An index finger on a hand prosthesis swings sideways over 24 degrees on one pivot. The finger's steel frame lies on the back of an aluminium plate, and the pivot holds the two together.

Stack along the axis, from the face where frame and plate meet:
- frame: 2 mm thick, 4 mm hole, to turn with the pivot;
- plate: 2.7 mm thick, hard anodised, reamed 5 mm bore, opened to 5.6 mm at the far end.

Beyond the plate lies the hand, with padding 1.5 mm thick close behind the pivot; the pivot must not stand higher than that.

The finger's load tips the frame and pulls along the pivot with about 430 N. The swing must stay free, with no more than 0.2 mm of end play. It is assembled from the hand's side, and a technician must be able to take it out to change the finger. 50 a year.

The pull of 430 N sets the head, and the free swing sets the shoulder. The head is 8 mm across and 1.2 mm thick, which keeps it below the padding even with the end play. In shear round the shoulder it sees 430 / (π × 4.92 × 1.2) = 23 MPa.

The shoulder is 4.92 mm across, a running fit in the 5 mm bore. At 2.85 mm long it is 0.15 mm longer than the plate is thick. The frame clamps against its end and not against the plate, so the swing stays free.

A 3.9 mm shank goes through the frame and is rolled over to 6.2 mm across. With its 2.6 mm bore, the shank has 6.6 mm² and carries 65 MPa. The bore makes it easy to roll, and later guides the drill that takes the pivot out.

It is turned from annealed brass C260, which rolls without cracking, where free-cutting brass would split, and runs well in the plate.

The part in build123d (millimetres):

```python
"""Swivel eyelet."""

from collections import namedtuple
from build123d import *

SHEET = 2.0
Eyelet = namedtuple("Eyelet", "head shoulder shank rolled bore")
FLANGE_EDGE = 0.3
PLATE = 3.5  # full thickness; the frame lies in a rebate, under which LAP is left
REBATE = 0.8
LAP = PLATE - REBATE
SWIVEL_BORE = 5.0
SWIVEL_HOLE = 4.0
SWIVEL_PLAY = 0.15
SWIVEL = Eyelet((8.0, 1.2), (SWIVEL_BORE - 0.08, LAP + SWIVEL_PLAY), (SWIVEL_HOLE - 0.1, SHEET), (6.2, 0.6), 2.6)


def outline(points, mode=Mode.ADD):
    """A polygon in the open sketch; a point (x, y, r) is a rounded corner."""
    corners = [p[:2] for p in points]
    if sum(a[0] * b[1] - a[1] * b[0] for a, b in zip(corners, corners[1:] + corners[:1])) < 0:
        corners.reverse()
    with BuildSketch() as shape:
        Polygon(*corners, align=None)
        for x, y, r in (p for p in points if len(p) == 3):
            fillet(shape.vertices().sort_by_distance((x, y, 0))[0], r)
    add(shape.sketch, mode=mode)


def revolved(profile):
    with BuildPart() as part:
        with BuildSketch(Plane.XZ):
            outline(profile)
        revolve(axis=Axis.Z)
    return part.part


def rolled_end(e):
    (shank, grip), (across, high) = e.shank, e.rolled
    return [(shank / 2, grip), (across / 2, grip), (across / 2, grip + high, FLANGE_EDGE), (e.bore / 2, grip + high, FLANGE_EDGE)]


e = SWIVEL
end = rolled_end(SWIVEL)

(flange, thick), (across, long), shank = e.head, e.shoulder, e.shank[0]
step = [(across / 2, 0), (shank / 2, 0)] if across > shank else []

result = revolved([(e.bore / 2, -long - thick), (flange / 2 - FLANGE_EDGE, -long - thick), (flange / 2, FLANGE_EDGE - long - thick), (flange / 2, -long), (across / 2, -long), *step, *end])
```
